Three children may play with the same toy in one room, each on a separate channel. This knob lets a fingertip set the channel on the side of the remote.

z = 0 lies on the remote's skin at the middle of the slot; sizes in mm.
- Shell: 1.4 thick and curved. The slot is 8.7 long and 3.8 wide. At 7 from its middle, along the slot, the inside has dropped to z -2.4.
- Switch: face at z -3.6. Its lever is 2 x 1.5, stands 2 tall, and moves 2 each way from the middle under about 2 N. The switch has its own end stops.
- The two shells close round the slot from both sides, so the part can be laid in.
- It must not drop out or be pulled off the lever.
- 200,000 a year.

The part only passes a finger's push to the lever, so it sits loose on it and the shells keep it in. It is one small ABS moulding, red so that it shows.

The knob is 4.1 x 3.6 mm. It has 0.2 mm of play across the slot, and with 2 mm of travel it stops 0.3 mm short of each end, so the switch and not the shell ends the stroke. It stands 0.5 mm above the skin with chamfered edges.

Inside, a plate of 10 x 4.2 mm is wider and longer than the slot and cannot pass it. The shell curves inward, and at full travel the plate's end lies 7 mm from the middle. Its top is therefore at z -2.5, just under the shell there. Its underside at z -3.5 clears the switch by 0.1 mm.

A socket of 2.15 x 1.65 mm takes the lever and is 0.8 mm deeper than it needs, so a press on the knob does not bear on the lever's tip.

The model, in CadQuery:

```python
"""Channel slider. It sits loose on the switch's lever, and the shells trap its plate. Drawn with z = 0 on the remote's skin, at the middle of the slot."""

import cadquery as cq

DRAFT = 1
SNUG = 0.15  # play of the socket on the lever
LEVER = (2, 1.5)
KNOB = (4.1, 3.6)
SLIDER_PLATE = (10, 4.2, 2.5, 3.5)  # length, width, and its two depths under the skin

length, width, top, bottom = SLIDER_PLATE

plate = cq.Workplane("XY").workplane(offset=-bottom).rect(length, width).extrude(bottom - top)
knob = cq.Workplane("XY").workplane(offset=-top).rect(*KNOB).extrude(top + 0.5, taper=DRAFT)
socket = (
    cq.Workplane("XY")
    .workplane(offset=-bottom)
    .rect(LEVER[0] + SNUG, LEVER[1] + SNUG)
    .extrude(bottom - 0.8)
)

result = plate.union(knob).faces(">Z").edges().chamfer(0.4).cut(socket)
```
